Rounded mudguards close the ends of a track housing. Each has a curved steel skin, 2 mm thick, with an inside radius of 158 mm, and needs a mounting piece at either side.

Datum is the centre of that curve, with 0 degrees pointing level and outward. The skin covers 0 to 39 degrees. The housing's side plates are 4 mm thick and have 5.5 mm holes at a radius of 148 mm, at 4 and 35 degrees. M5 × 10 screws enter from outside, and no one can reach behind to hold a nut. There is 0.4 mm of play between your piece and the plate.

Over that arc the track stays within 100 mm of the datum. Expect packed mud and a kick of about 300 N. The mudguard comes off for cleaning. 320 pieces a year.

With no access for nuts, the piece must hold the threads itself, and that sets its thickness. A 10 mm screw passes 4 mm of plate and up to 0.4 mm of play, so 5.6 mm is left. I use 6 mm S235, which takes all of it and welds to the skin.

The shape is a band cut by laser: outer radius 158 mm, to lie against the skin along its whole arc, and inner radius 138 mm. The screw holes run along the middle of that 20 mm width, with 7.5 mm of metal on each side. The inner edge stays 38 mm away from the track.

The band spans the same 39 degrees as the skin, which leaves each hole centre about 10 mm from an end. The two M5 holes are drilled and tapped.

Being flat and symmetrical through its thickness, it fits either side.

CAD program (build123d, mm):

```python
"""Fender cheek."""

import math
from build123d import *

NOSE_R = 160
FENDER_T, FENDER_ARC, FENDER_SCREW_R, FENDER_SCREW_ANGLES = 2, 39, 148, (4, 35)
CHEEK_W, CHEEK_T = 20, 6
CUT, KEEP = Mode.SUBTRACT, Mode.INTERSECT


def polar(r, degrees):
    return r * math.cos(math.radians(degrees)), r * math.sin(math.radians(degrees))


def boss(d, z, spots=((0, 0),), mode=Mode.ADD, plane=Plane.XY):
    """Cylinders of diameter d between the limits z, at the spots of a plane."""
    with Locations(*[plane.location * Pos(x, y, sum(z) / 2) for x, y in spots]):
        Cylinder(d / 2, abs(z[1] - z[0]), mode=mode)


def bore(d, z, spots=((0, 0),), plane=Plane.XY):
    boss(d, z, spots, CUT, plane)


def about(size):
    return -size / 2, size / 2


FENDER_SCREWS = [polar(FENDER_SCREW_R, a) for a in FENDER_SCREW_ANGLES]


def nose_band(outer, width):
    with BuildSketch(mode=Mode.PRIVATE) as sketch:
        Circle(outer)
        Circle(outer - width, mode=CUT)
        Polygon((0, 0), (2 * outer, 0), polar(2 * outer, FENDER_ARC), mode=KEEP)
    return sketch.sketch


with BuildPart() as part:
    extrude(nose_band(NOSE_R - FENDER_T, CHEEK_W), CHEEK_T / 2, both=True)
    bore(5, about(CHEEK_T), FENDER_SCREWS)

result = part.part
```
